A powder hopper on the printer's right side has a sheet cover: two end plates and a removable side wall, all 2.5 mm aluminium. We need the small piece in each corner that takes a screw from the side wall and passes its load to the end plate.

Take the screw's axis and the side wall's inner face as datum. The screw is M3 × 8, countersunk flush in the wall. The end plate's inner face is 10.5 mm from the axis, square to the wall. Inside stands the powder bin, 8 mm behind the upright part of the wall and 6.7 mm behind its sloping part. Four pieces sit on the upright part, two on the slope.

The wall weighs 313 × 553 × 2.5 mm × 2.7 g/cm³ = 1.2 kg and takes knocks from people passing. The powder rests on the bin, not on the cover. Room air, some nylon dust. 9,000 pieces a year.

A 5 mm thick block of 5052, 17.5 × 14 mm, laser-cut, welded to the end plate and painted with it. It is aluminium because the end plate is, and the two have to be welded.

The bin sets the upper limit on thickness. On the slope there is 6.7 mm behind the wall, so 5 mm leaves 1.7 mm free. The M3 × 8 screw has 8 − 2.5 = 5.5 mm left after the wall and uses the full 5 mm: ten turns of thread. An edge folded from the 2.5 mm end plate would give five.

The hole is 10.5 mm from the welded edge, which puts it on the screw's axis, and 7 mm from the other three. Turned half round about the screw, the same piece serves the other end of the cover, upright and sloping. Tumbling removes the burrs, which would hold it off the wall.

The part in FreeCAD (millimetres):

```python
"""Hopper lug. Welded behind an end plate; z = 0 lies against the side wall."""

import FreeCAD as App
import Part
from FreeCAD import Vector

HOPPER_Y = (128, 441)
HOPPER_T = 2.5
LUG_Y = (141, 428)
LUG_T = 5

x_min = HOPPER_Y[0] + HOPPER_T - LUG_Y[0]
lug = Part.makeBox(7 - x_min, 14, LUG_T, Vector(x_min, -7, -LUG_T))
bore = Part.makeCylinder(3 / 2, LUG_T + 2, Vector(0, 0, -LUG_T - 1))
lug = lug.cut(bore)

result = lug
Part.show(result)
```
